- Hollow shaft that turns a sun gear at its top from a gear wheel at its foot, inside one turning shaft and round another.
- Datum: top face of the upper bearing; heights in mm, up positive.
- Two 6012 bearings (60 x 95 x 18) at -18 to 0 and -435 to -417, with a loose spacer between their inner rings.
- Gear wheel: bore 58, hub from -480 to -435, key 16 wide, held from below by an M55 x 2 lock nut. Another hub ends at -500.
- Seal lip, 75 diameter, at 40 to 50, in abrasive slurry.
- Sun gear: bore 75, hub from 58 to 90, key 12 wide, slides 5 each way. An M68 x 1.5 nut above it sets its height; a stop ring on the same thread ends at 120.
- Inside: a 36 mm shaft, whose 55 x 13 bearing ring lies at 107 to 120 and must float endwise.
- Torque 30 N·m. A drum turns above 124.
- 60 a year.

Torque hardly matters: 30 N·m gives about 1 MPa in a 58/40 mm tube. The neighbours inside and outside set the diameters. The shaft is turned from hollow C45 bar, 615 mm long, with a 40 mm bore that clears the inner shaft by 2 mm all round.

The diameters grow upward, so the bearings and the wheel go on from below. The lock nut clamps wheel, inner rings and spacer against the collar above the upper bearing. The bearing seats are 60.01 mm, and the shaft between them is relieved to 59 mm.

One 74.94 mm land serves both the seal and the sliding gear; it is induction hardened under the lip, where slurry would score it. The M68 thread follows above.

At the top, a 55.01 mm counterbore is 15 mm deep for the 13 mm ring, which leaves 2 mm of float. The thinnest place is under the wheel's key, where 3 mm of wall remains.

CAD program (CadQuery, mm):

```python
"""Sun shaft. The outer ring of the centre shaft's upper bearing slides in the bore, and so takes up the tolerances of the whole stack.

The solid's z = 0 is the shaft's lower end; the brief's datum, the top face of the upper bearing, is at z = 495.
The heights in the code count from the machine's floor, 350 below the shaft's lower end.
"""

import cadquery as cq

SEAT, SLIP, RUN = 0.01, 0.02, 0.06  # a shaft is so much over a bearing's bore, under a keyed hub's, under a running bore
FREE_FIT = 0.01
EDGE = 0.5
UNDERCUT_W, UNDERCUT_DEPTH = 2.5, 0.3  # DIN 509, at ground shoulders
PITCH = {55: 2, 68: 1.5}
KEY = {58: (16, 10, 6), 75: (12, 8, 5)}  # DIN 6885: width, height, depth in the shaft
LOCK_NUT = {55: (75, 11, 7, 3)}  # DIN 981: outside, height, slot's width and depth
TAB_SLOT = {55: (8, 3)}  # in the shaft: width, depth
SUN_BEARING = (60, 95, 18)  # 6012
CENTRE_BEARING = (30, 55, 13)  # 6006
SUN_SEAL = (75, 95, 10)
SUN_TRAIN_Z = 365
PLATE_SHAFT_Z = 410
FLANGE_TOP_Z = 845
SUN_WHEEL_KEY = (58, 36, SUN_TRAIN_Z + 24)
SUN_KEY = (SUN_SEAL[0], 22, 916)
SUN_SHAFT_Z = 350
SUN_SHAFT_BORE = 40
SUN_WHEEL_THREAD = 55
SUN_THREAD = 68
SUN_THREAD_Z = 930
SUN_SHAFT_TOP_Z = 965
SUN_LEAD = PITCH[SUN_THREAD]
BEARING_FLOAT = 2


def slot(length, width, start, end, z):
    """An upright slot, cut between two distances from the axis."""
    return (
        cq.Workplane("YZ", origin=(start, 0, z - SUN_SHAFT_Z))
        .slot2D(length, width, 90)
        .extrude(end - start)
    )


def keyseat(d, length, z):
    width, height, depth = KEY[d]
    return slot(length, width, d / 2 - depth, d / 2 + 1, z)


def tab_slot(size, face):
    """The slot for a tab washer that lies under face."""
    width, depth = TAB_SLOT[size]
    run = LOCK_NUT[size][1] + 7
    return slot(run + width, width, size / 2 - depth, size / 2 + 3, face - run / 2)


bore, outside, width = SUN_BEARING
inner = SUN_SHAFT_TOP_Z - CENTRE_BEARING[2] - BEARING_FLOAT

# Radii
wheel_thread = SUN_WHEEL_THREAD / 2
wheel_pitch = PITCH[SUN_WHEEL_THREAD]
wheel_relief = wheel_thread - 0.75 * wheel_pitch
wheel_seat = (SUN_WHEEL_KEY[0] - SLIP) / 2
seat = (bore + SEAT) / 2
neck = (bore - 1) / 2
undercut = bore / 2 - UNDERCUT_DEPTH
shoulder = (bore + 9) / 2
running = (SUN_KEY[0] - RUN) / 2
thread = SUN_THREAD / 2
relief = thread - 0.75 * SUN_LEAD
hollow = SUN_SHAFT_BORE / 2
pocket = (CENTRE_BEARING[1] + FREE_FIT) / 2

# Heights
wheel_z = SUN_TRAIN_Z + 2 * wheel_pitch
lower_seat_z = PLATE_SHAFT_Z + 1
lower_seat_top = PLATE_SHAFT_Z + width + 2
upper_seat_z = FLANGE_TOP_Z - width
thread_z = SUN_THREAD_Z + 2 * SUN_LEAD

profile = [
    # the thread for the wheel's lock nut, and its relief
    (wheel_thread - 0.75 * wheel_pitch, SUN_SHAFT_Z),
    (wheel_thread, SUN_SHAFT_Z + 0.75 * wheel_pitch),
    (wheel_thread, SUN_TRAIN_Z - EDGE),
    (wheel_thread - EDGE, SUN_TRAIN_Z),
    (wheel_relief, SUN_TRAIN_Z),
    (wheel_relief, wheel_z),
    # the wheel's seat
    (wheel_seat - EDGE, wheel_z),
    (wheel_seat, wheel_z + EDGE),
    (wheel_seat, lower_seat_z),
    # the bearings' seats
    (seat, lower_seat_z + seat - wheel_seat),
    (seat, lower_seat_top - (seat - neck)),
    (neck, lower_seat_top),
    (neck, upper_seat_z),
    (seat, upper_seat_z + seat - neck),
    (seat, FLANGE_TOP_Z - UNDERCUT_W),
    (undercut, FLANGE_TOP_Z - UNDERCUT_W),
    (undercut, FLANGE_TOP_Z),
    (shoulder, FLANGE_TOP_Z),
    (shoulder, FLANGE_TOP_Z + 1),
    # the seal's seat
    (running - EDGE, FLANGE_TOP_Z + 1),
    (running, FLANGE_TOP_Z + 1 + EDGE),
    (running, SUN_THREAD_Z - 1),
    (running - 1, SUN_THREAD_Z),
    # the upper thread and its relief
    (relief, SUN_THREAD_Z),
    (relief, thread_z),
    (thread - EDGE, thread_z),
    (thread, thread_z + EDGE),
    (thread, SUN_SHAFT_TOP_Z - 1),
    (thread - 1, SUN_SHAFT_TOP_Z),
    # the bore, from the top down
    (pocket + EDGE, SUN_SHAFT_TOP_Z),
    (pocket, SUN_SHAFT_TOP_Z - EDGE),
    (pocket, inner),
    (hollow + EDGE, inner),
    (hollow, inner - EDGE),
    (hollow, SUN_SHAFT_Z + EDGE),
    (hollow + EDGE, SUN_SHAFT_Z),
]

result = (
    cq.Workplane("XZ", origin=(0, 0, -SUN_SHAFT_Z))
    .polyline(profile)
    .close()
    .revolve(360, (0, 0, 0), (0, 1, 0))
    .cut(keyseat(*SUN_WHEEL_KEY))
    .cut(keyseat(*SUN_KEY))
    .cut(tab_slot(SUN_WHEEL_THREAD, SUN_TRAIN_Z))
)
```
